The last gear of a micro servo turns the horn and the position sensor. It should be the cheap piece that breaks in a crash. Datum: its axis at the underside of its teeth, z up, mm.

- Driving pinion: steel, 9 teeth, module 0.3, 25°, shift -0.15, tip 3.26, at 5.7 centres, z -0.35 to 4.85. Ratio 28:9.
- Ball bearing: bore 5, z 5.15 to 7.15; inner ring 5.8 outside, outer ring 7.2 inside and 8 outside.
- Sensor shaft: 1.5 round, 1.2 over a flat from z 2.8, facing away from the pinion at mid travel; tip at z 5. No play; comes off by hand.
- Horn: 20-tooth spline, 4.9 and 4.35 across, from z 8 to 11.1; 2 mm self-tapping screw.
- Housing stops, narrowing upward by 0.5° from z 0: two posts, inner faces at radius 4.8, 229° free between them, centred opposite the pinion. Stop 95° each way. Free radius: 5.25 up to z 2.5, 5.02 up to z 5.85.
- Loads: 0.45 N m stall, 45 N sideways at the tip.
- 50,000 a year, up to 60 °C.

Teeth, stop lug, bearing journal and spline in one cheap piece call for injection moulding, and PA6-GF30 makes it the part that fails first. The tooth force at stall is 0.45 N m / 4.31 mm = 104 N, spread over a 4.8 mm face. A profile shift of +0.68 fills the centre distance and thickens the teeth to 0.65 mm.

A 39 degree lug replaces the teeth on the side that never meshes: 229 - 39 leaves 95 degrees each way.

Moulded fits scatter, so crush ribs take up the play. Twelve stand 0.05 mm proud of the bearing's bore, and four short ones grip the sensor shaft in its D socket. The shoulder under the bearing is 5.8 mm across and touches only the inner ring.

Six cored holes, 3.9 mm deep, thin the hub. The spline twists at about 29 MPa at stall, from its 4.35 mm root and the 1.7 mm screw hole.

The part in FreeCAD (millimetres):

```python
"""Output gear."""

import FreeCAD as App
import Part
from FreeCAD import Vector
from math import acos, cos, hypot, pi, radians, sin, sqrt, tan

RING_Z = 26.9
TIP_Z = 29.8
DRAFT, EDGE = 1, 0.2
WALL = 0.8
PIN_CENTRES = 5.7
MODULE, ANGLE, PINION, WHEEL = 0.3, 25, 9, 28
PINION_SHIFT = -0.15  # the steel pinion gives up thickness to the nylon teeth
PINION_TIP, WHEEL_TIP = 3.26, 9.3
TOWARD = 90  # the pinion's way to the wheel
BACKLASH, TIP_GAP = 0.015, 0.06  # taken off each tooth; between a tip and its mate's root
DECK_Z, THRUST, END_PLAY = 14.1, 0.15, 0.15  # the deck's underside; its two thrust bosses; each gear's float
DECK_FLOOR = DECK_Z + WALL
SHAFT_D, SHAFT_FLAT, SHAFT_FLAT_Z, SHAFT_TOP = 1.5, 1.2, 21.5, 23.7  # potentiometer shaft
RUN = 0.03
SLIP = 0.02
BREAK = 0.1  # chamfer on small edges
GEAR_Z, GEAR_LENGTH = DECK_FLOOR + THRUST, 3.5  # underside and whole length of the gear below
OUTPUT_Z, OUTPUT_FACE = GEAR_Z + GEAR_LENGTH + END_PLAY, 4.8
SPLINE_D, SPLINE_ROOT, SPLINE_TEETH, SPLINE_LAND, SPLINE_CHAMFER = 4.9, 4.35, 20, 0.14, (0.3, 0.45)  # 20-tooth micro horn spline
HORN_HOLE, HORN_MOUTH, HORN_DEPTH = 1.7, 2.1, 5  # for a 2 mm self-tapping horn screw
BEARING_BORE = 5
BEARING_WIDTH = 2
BEARING_Z = 23.85
INNER_RING_D = 5.8
CRUSH, RIB_R, RIBS, RIB_LEAD = 0.05, 0.3, 12, 0.4  # crush ribs take up the moulding's scatter in the inner ring
SOCKET_RIB_R, SOCKET_RIB_X, SOCKET_RIB_ANGLE, SOCKET_RIB_LENGTH = 0.15, 0.3, 45, 1.2
CORING_D, CORING_R, CORINGS, CORING_DEPTH = 1.3, 2.3, 6, 3.9
GEAR_GATE_Y, GEAR_GATE_D = -3, 0.8  # under the teeth that mesh, so that the weld line falls in the lug
LUG_R = (4.1, 4.95)
LUG_ANGLE = 39
LUG_TOP = 24.4
LUG_DRAFT = 0.5
LUG_FOOT_R, LUG_FOOT_TOP = 5.15, 21  # it stands further out at its foot, where the housing is wider
GATE_RING = 0.3
GATE_DEPTH = 0.25
ORIGIN, AXIS = Vector(0, 0, 0), Vector(0, 0, 1)


def lean(height):
    return height * tan(radians(DRAFT))


def polar(r, angle):
    return Vector(r * cos(angle), r * sin(angle), 0)


def involute(angle):
    return tan(angle) - angle


def polygon(points):
    return Part.Face(Part.makePolygon(points + points[:1]))


def turned(*points):
    """A profile of (radius, z) points, revolved about the z axis."""
    return polygon([Vector(r, 0, z) for r, z in points]).revolve(ORIGIN, AXIS, 360)


def toothed(teeth, shift, tip, mate_tip, first):
    """Involute spur teeth with full round roots; the first one points `first` degrees from +x."""
    alpha, step = radians(ANGLE), 2 * pi / teeth
    base_r, tip_r, root_r = MODULE * teeth / 2 * cos(alpha), tip / 2, PIN_CENTRES - mate_tip / 2 - TIP_GAP
    thick = MODULE * (pi / 2 + 2 * shift * tan(alpha)) - BACKLASH

    def half(r):
        return thick / (MODULE * teeth) + involute(alpha) - involute(acos(min(base_r / r, 1)))

    # The root's round runs into the involute flank at foot_r
    root_round = 0
    for _ in range(20):
        root_round = base_r * (step / 2 - half(root_r + root_round))
    foot_r = hypot(base_r, sqrt((root_r + root_round) ** 2 - base_r**2) - root_round)
    flank = [foot_r + (tip_r - foot_r) * share for share in (0, 0.1, 0.3, 0.65, 1)]
    edges = []
    for k in range(teeth):
        mid = radians(first) + k * step
        rise = [polar(r, mid - half(r)) for r in flank]
        fall = [polar(r, mid + half(r)) for r in reversed(flank)]
        root = [fall[-1], polar(root_r, mid + step / 2), polar(foot_r, mid + step - half(foot_r))]
        for arc in (rise[:3], rise[2:], [rise[-1], polar(tip_r, mid), fall[0]], fall[:3], fall[2:], root):
            edges.append(Part.Arc(*arc).toShape())
    return Part.Face(Part.Wire(edges))


def wheel_teeth():
    """Shifted to span the stage's centres, with a gap toward the pinion."""
    alpha, count = radians(ANGLE), PINION + WHEEL
    working = acos(MODULE * count / 2 * cos(alpha) / PIN_CENTRES)
    shift = (involute(working) - involute(alpha)) * count / (2 * tan(alpha)) - PINION_SHIFT
    return toothed(WHEEL, shift, WHEEL_TIP, PINION_TIP, TOWARD + 180 + 180 / WHEEL)


def stop_lug():
    """Part of a ring, centred on +y, with all its sides drafted from the output gear's underside."""
    foot, top = LUG_FOOT_TOP - OUTPUT_Z, LUG_TOP - OUTPUT_Z
    slope, half = tan(radians(LUG_DRAFT)), radians(LUG_ANGLE / 2)
    inner, outer = LUG_R
    ring = turned(
        (inner, 0),
        (LUG_FOOT_R, 0),
        (LUG_FOOT_R - foot * slope, foot),
        (outer - foot * slope, foot),
        (outer - top * slope, top),
        (inner + top * slope, top),
    )
    # A wedge that moves along +y as it rises draws in both ends alike
    wedge = polygon([ORIGIN, polar(2 * LUG_FOOT_R, pi / 2 - half), polar(2 * LUG_FOOT_R, pi / 2 + half)])
    return ring.common(wedge.extrude(Vector(0, top * slope / sin(half), top)))


seat, tip = BEARING_Z - OUTPUT_Z, TIP_Z - OUTPUT_Z
spline_foot, (inward, down) = RING_Z - EDGE - OUTPUT_Z, SPLINE_CHAMFER
floor, mouth = SHAFT_TOP - OUTPUT_Z, SHAFT_FLAT_Z + EDGE - OUTPUT_Z
step, land = 2 * pi / SPLINE_TEETH, SPLINE_LAND / SPLINE_D
serration = [polar(d / 2, k * step + a) for k in range(SPLINE_TEETH) for d, a in ((SPLINE_D, -land), (SPLINE_D, land), (SPLINE_ROOT, step / 2 - land), (SPLINE_ROOT, step / 2 + land))]

# Spline with its chamfered tip
spline = polygon(serration).extrude(Vector(0, 0, tip - spline_foot))
spline.translate(Vector(0, 0, spline_foot))
spline = spline.cut(turned((SPLINE_D / 2 - inward, tip), (SPLINE_D / 2 + inward, tip - 2 * down), (SPLINE_D / 2 + inward, tip)))

# Ribbed journal and shoulder of the bearing
crest, land_top = BEARING_BORE / 2 + CRUSH, seat + BEARING_WIDTH
journal = Part.makeCylinder((BEARING_BORE - RUN) / 2, spline_foot - seat, Vector(0, 0, seat))
rib = Part.makeCylinder(RIB_R, spline_foot - seat, Vector(RIB_R - crest, 0, seat))
journal = journal.multiFuse([rib.rotated(ORIGIN, AXIS, k * 360 / RIBS) for k in range(RIBS)]).removeSplitter()
journal = journal.cut(turned((crest + CRUSH, land_top - RIB_LEAD), (crest + CRUSH, spline_foot), (SPLINE_D / 2 + RUN / 3, spline_foot)))
shoulder = Part.makeCylinder(INNER_RING_D / 2, seat)

# Teeth, and the stop lug on a plain sector
teeth = wheel_teeth().extrude(Vector(0, 0, OUTPUT_FACE))
blank = Part.makeCylinder(LUG_R[0] + EDGE, OUTPUT_FACE, ORIGIN, AXIS, LUG_ANGLE)
blank.rotate(ORIGIN, AXIS, 90 - LUG_ANGLE / 2)
gear = teeth.fuse(blank).removeSplitter()
gear = gear.fuse(stop_lug()).removeSplitter()
gear = gear.multiFuse([shoulder, journal, spline]).removeSplitter()

# Coring between six spokes, and the gate's recess
coring = Part.makeCone(CORING_D / 2, CORING_D / 2 - lean(CORING_DEPTH), CORING_DEPTH, Vector(CORING_R, 0, 0))
for k in range(CORINGS):
    gear = gear.cut(coring.rotated(ORIGIN, AXIS, k * 360 / CORINGS))
gate = Vector(0, GEAR_GATE_Y, 0)
dimple = Part.makeCylinder(GEAR_GATE_D / 2 + GATE_RING, GATE_DEPTH, gate).cut(Part.makeCylinder(GEAR_GATE_D / 2, GATE_DEPTH, gate))
gear = gear.cut(dimple)

# D socket: it slips on until its floor stands on the shaft's tip, and four short ribs, two on the flat and two opposite, crush to leave no play
socket = Part.makeCylinder((SHAFT_D + SLIP) / 2, floor)
socket = socket.cut(Part.makeBox(2 * SHAFT_D, SHAFT_D, floor - mouth, Vector(-SHAFT_D, SHAFT_FLAT - SHAFT_D / 2 + SLIP, mouth)))
rib_z = floor - SOCKET_RIB_LENGTH
for side in (-1, 1):
    on_flat = Vector(side * SOCKET_RIB_X, SHAFT_FLAT - SHAFT_D / 2 - CRUSH + SOCKET_RIB_R, rib_z)
    socket = socket.cut(Part.makeCylinder(SOCKET_RIB_R, SOCKET_RIB_LENGTH, on_flat))
    opposite = Part.makeCylinder(SOCKET_RIB_R, SOCKET_RIB_LENGTH, Vector(SHAFT_D / 2 - CRUSH + SOCKET_RIB_R, 0, rib_z))
    socket = socket.cut(opposite.rotated(ORIGIN, AXIS, 270 + side * SOCKET_RIB_ANGLE))
gear = gear.cut(socket)
gear = gear.cut(Part.makeCone(SHAFT_D / 2 + BREAK, SHAFT_D / 2, BREAK))

# Hole for the horn screw
gear = gear.cut(Part.makeCone(HORN_HOLE / 2 - lean(HORN_DEPTH), HORN_HOLE / 2, HORN_DEPTH, Vector(0, 0, tip - HORN_DEPTH)))
gear = gear.cut(Part.makeCone(HORN_HOLE / 2 - BREAK, HORN_MOUTH / 2, EDGE + BREAK, Vector(0, 0, tip - EDGE - BREAK)))

result = gear.removeSplitter()
Part.show(result)
```
